- Leads shielding gas round the contact tip of a welding torch; 200 A at 50 % duty.
- Datum: the shoulder of the ceramic insulator that carries the part, z = 0, with z toward the arc.
- Insulator: 25 mm across at the shoulder, then a male M22 x 1 thread to z = 15, then a plain wall 19.5 mm across to z = 18.
- Live parts inside: holder up to 14 mm across; contact tip 8 mm across from z = 53, tapering from z = 73 to 5 mm at z = 81. The part must not touch them.
- The wire must stay visible, and the torch must get into fillet corners.
- Spatter sticks to it and is scraped out; it is unscrewed by hand when worn.
- First fitting: 800 a year.

Heat from the arc has to travel back along the wall, so the nozzle is copper, turned from bar. Chrome plating, 10 µm thick, makes spatter easier to scrape off.

The body is 25 mm across, flush with the insulator, with a 21 mm bore and a 2 mm wall. Over the last 28 mm it tapers to 19 mm outside and 16 mm inside. The slim end gets into corners, and the narrowing draws the gas together round the arc.

It ends at z = 77, so the tip stands 4 mm out and the welder can see the wire. The gap round the tip is tightest 4 mm inside the mouth, where 4.4 mm remain for gas and for a little spatter before anything bridges it.

The M22 x 1 thread runs 17 mm deep against the insulator's 15 mm, so the nozzle seats on the shoulder before the thread ends. It leaves 1.5 mm of wall.

The model, in CadQuery:

```python
"""Nozzle. Its seat on the insulator's shoulder, z = 0 in the brief, lies at z = 7 here."""

import cadquery as cq

NOZZLE_D = 25
NOZZLE_LENGTH = 84
INSULATOR_LENGTH = 22

NOZZLE_SEAT = 7
NOZZLE_THREAD = 17
NOZZLE_BORE = 21
INSULATOR_STUD = (22, 1, INSULATOR_LENGTH, NOZZLE_SEAT, 20.4, 2)
NOZZLE = [(NOZZLE_BORE / 2, NOZZLE_SEAT + 0.4), (NOZZLE_BORE / 2 + 0.4, NOZZLE_SEAT), (NOZZLE_D / 2, NOZZLE_SEAT), (NOZZLE_D / 2, NOZZLE_LENGTH - 28), (9.5, NOZZLE_LENGTH),
          (8, NOZZLE_LENGTH), (NOZZLE_BORE / 2, NOZZLE_LENGTH - 28)]

nozzle = cq.Workplane("XZ").polyline(NOZZLE).close().revolve(360, (0, 0), (0, 1))
nozzle = nozzle.cut(cq.Workplane("XY").circle(INSULATOR_STUD[0] / 2).extrude(NOZZLE_SEAT + NOZZLE_THREAD))

result = nozzle
```
